Please design the finger bar that joins the two levers of a 36 mm wide circuit breaker, so that one finger switches both poles.

The levers are 8.5 mm wide, 18 mm apart between centres, and turn together 39° up and 39° down from straight forward. Measured from their common axis, each has a shoulder 2.6 mm high from 9.1 to 10.1 mm, then a 1.6 mm neck, then a bead from 11.3 to 12.9 mm, which is 2.2 mm high up to 11.9 mm and tapers from there to 0.7 mm at its front. The bar is pushed on from the front after the breaker is closed, and must stay on.

Round cheeks of the case, 10.1 mm in radius about the same axis, stand beside each lever. Nothing may reach more than 26 mm from the axis, or stick out past the breaker's sides.

Switching takes about 13 N before friction, and must stay under 30 N. The finger should not slip at either end of the swing. Volume is 500,000 a year.

The bar snaps on, so it is moulded in unfilled PA6, whose lips can spring without cracking. Each mouth is about 1.6 mm high and the bead 2.2 mm, so each lip opens about 0.3 mm. Joined to the webs, the lips could not do so: each web would tie the upper lip to the lower one only 0.15 mm from the lever, and the bead would crush or tear them there. A slot 0.6 mm wide therefore parts the lips from each web, cut from the back through the bar's full height and 2.7 mm deep, 0.1 mm deeper than the bead's channel. In front of it 1.5 mm stays whole at the ridge and joins the bar's ends to its middle.

The channels run out through the ends, where slides in the mould form them. Two 1.2 mm webs stand just inside the levers with 0.15 mm of play, and keep the bar from shifting sideways. Small lobes reach 1 mm further back over the levers' shoulders.

The front is a roof of two faces, each turned 39° from the levers' centre line. At either end of the swing one of them therefore looks straight forward, and five fine grooves on each give grip.

The length of 34.6 mm leaves 0.7 mm at each side of the breaker. The back lies 10.3 mm from the axis and clears the cheeks by 0.2 mm. The ridge is at 14.5 mm, well within the 26 mm allowed.

CAD program (CadQuery, mm):

```python
"""Tie bar. A channel that snaps over the beads of both levers; at ON and at OFF one ribbed face looks forward.

The origin lies midway between the levers, 12 mm in front of their common axis; X points away from that axis, Z runs along the bar.
"""

import math

import cadquery as cq

pitch = 18
wall = 1.2
slope = 0.6
throw = 78
bead_r = 12
bead_d = 2.2
neck = 1.6
tie_l, tie_h, tie_front, tie_web = 34.6, 4.9, 11.45, 4.6


def on_face(y, side):
    """A point of a ribbed face, y along the face; side is 1 or -1."""
    a = math.radians(throw / 2)
    return (
        -bead_r + tie_front * math.cos(a) - y * math.sin(a),
        side * (tie_front * math.sin(a) + y * math.cos(a)),
    )


def bead(d):
    return [(-0.7, -d / 2), (-0.1, -d / 2), (0.9, -0.35), (0.9, 0.35), (-0.1, d / 2), (-0.7, d / 2)]


depth, reach = 1.7, tie_l / 2
roof = [on_face(-6.2, 1), on_face(-8.9, 1), on_face(-8.9, -1), on_face(-6.2, -1)]
body = (
    cq.Workplane("XY")
    .polyline([(-depth, tie_h / 2), *roof, (-depth, -tie_h / 2)])
    .close()
    .extrude(reach, both=True)
)

ribs = (
    cq.Workplane("XY", origin=(0, 0, -13.5))
    .pushPoints([on_face(-6.6 - 0.5 * k, side) for side in (1, -1) for k in range(5)])
    .circle(0.3 / 2)
    .extrude(27)
)
body = body.cut(ribs)

# lobes over the levers
half_chord = math.sqrt(5**2 - 3.9**2)
lobe = (
    cq.Workplane("XZ")
    .moveTo(-3.9, -half_chord)
    .threePointArc((-5, 0), (-3.9, half_chord))
    .close()
    .extrude(0.45, both=True)
)
for y in (-1.9, 1.9):
    for z in (-pitch / 2, pitch / 2):
        body = body.union(lobe.translate((2.3, y, z)))

# the bead's channel and its neck widen towards the ends by the mould's draft
length = reach - tie_web
flare = length * math.tan(math.radians(slope))
end = cq.Workplane("XY", origin=(0, 0, -reach))
channel = (
    end.polyline(bead(bead_d - 0.1))
    .close()
    .offset2D(flare, "intersection")
    .extrude(length, taper=slope)
)
slit = (
    cq.Workplane("XY", origin=(0, 0, -reach))
    .center(-depth, 0)
    .rect(2 * depth, neck - 0.06 + 2 * flare)
    .extrude(length, taper=slope)
)
for tool in (channel, slit):
    body = body.cut(tool).cut(tool.mirror("XY"))

# slots part the lips from the webs, so that they can open over the beads
slot_w, slot_depth = 0.6, 2.7
for side in (1, -1):
    slot = cq.Workplane("XY").box(2 * slot_depth, 2 * tie_h, slot_w)
    body = body.cut(slot.translate((-depth, 0, side * (tie_web + slot_w / 2))))

# two webs locate it between the levers
middle = cq.Workplane("XY").box(depth + 0.7, neck, 2 * (tie_web - wall)).translate(((0.7 - depth) / 2, 0, 0))
result = body.cut(middle)
```
